- Holds the fixed end of the spring in an overload clutch on a toy's crankshaft.
- All positions are from a shoulder on the shaft. Outboard of it the shaft is 4 mm and knurled; inboard it is 5 mm.
- Spring: 8.6 outside, 0.6 wire, 5 N. Its end must bear 1.1 outboard of the shoulder, as this sets the slip torque.
- The gearbox wall stands 2.5 outboard of the shoulder and must not be rubbed in normal running.
- Inboard, the clutch gear's sleeve comes to within 4.5 of the shoulder when the clutch slips.
- Turns with the shaft at about 100 rpm, both ways, in grease.
- Needed: 100,000 a year.

The spring's length sets the slip torque, so the collar's position must not depend on how hard someone presses. It is pushed on until it stops against the shaft's shoulder.

Acetal suits a small press fit that also runs beside a wall in grease. The bore is 3.95 mm on the 4 mm shaft, and the knurl bites into it over 2 mm.

A 1.2 mm flange, as wide as the spring, puts the bearing face 1.1 mm outboard of the shoulder and leaves 0.2 mm to the gearbox wall. From it a 7.2 mm spigot enters the spring, whose inside is 7.4 mm, and keeps it central. The spigot runs 1 mm past the shoulder, over the thicker shaft, in a 5.2 mm counterbore. That lengthens the guide for the first coils and still stays 3.5 mm clear of the gear's sleeve. Its tip is chamfered so that the spring slips on.

The model, in build123d:

```python
"""Spring collar. The origin is on the flange's outer face and z runs inboard; the shaft's shoulder is at z = 2.3."""

import math
from build123d import *

DRAFT = 0.7
PLAY = 0.2
GRIP = 0.05
LEAD_IN = 0.3
AXLE_D = 4
GEAR_X = 3.8
GEAR_WEB = 1.4
GEAR_SEAT_D = 5
SLEEVE_D = 7.2
SEAT_END, COLLAR_END, COLLAR_FLANGE = GEAR_X + GEAR_WEB, 7.5, 1.2  # the shaft's shoulder and the collar's outer face, both from the gearbox's middle, and the flange's thickness
CLUTCH_SPRING = (0.6, 8.6, 4, 18, GEAR_X + COLLAR_END - COLLAR_FLANGE)
CUT = Mode.SUBTRACT
UP = (Align.CENTER, Align.CENTER, Align.MIN)


def lean_over(length, draft=DRAFT):
    return length * math.tan(math.radians(draft))


def boss(start, end, d, draft=0, mode=Mode.ADD):
    """A round boss or hole, d across at its start and widening by the draft."""
    way = Vector(end) - Vector(start)
    with Locations(Plane(start, z_dir=way)):
        if draft:
            Cone(d / 2, d / 2 + lean_over(way.length, draft), way.length, align=UP, mode=mode)
        else:
            Cylinder(d / 2, way.length, align=UP, mode=mode)


def bore(mouth, end, d, draft=0, mode=CUT):
    """A hole with a lead-in, d across at its mouth and narrowing by the draft."""
    with BuildPart() as hole:
        boss(mouth, end, d, -draft)
        with Locations(Plane(mouth, z_dir=Vector(end) - Vector(mouth))):
            Cone(d / 2 + LEAD_IN, d / 2 - LEAD_IN, 2 * LEAD_IN, align=UP)
    add(hole.part, mode=mode)


def peg(root, tip, d, draft=0):
    """A pin with a lead-in, d across at its tip and widening by the draft."""
    with BuildPart() as pin:
        boss(tip, root, d, draft)
        chamfer(pin.edges().filter_by(GeomType.CIRCLE).sort_by_distance(tip)[0], LEAD_IN)
    add(pin.part)


shoulder = COLLAR_END - SEAT_END
with BuildPart() as collar:
    Cylinder(CLUTCH_SPRING[1] / 2, COLLAR_FLANGE, align=UP)
    peg((0, 0, COLLAR_FLANGE), (0, 0, shoulder + 1), SLEEVE_D)
    boss((0, 0, shoulder), (0, 0, shoulder + 1), GEAR_SEAT_D + PLAY, mode=CUT)
    bore((0, 0, shoulder), (0, 0, 0), AXLE_D - GRIP)

result = collar.part
```
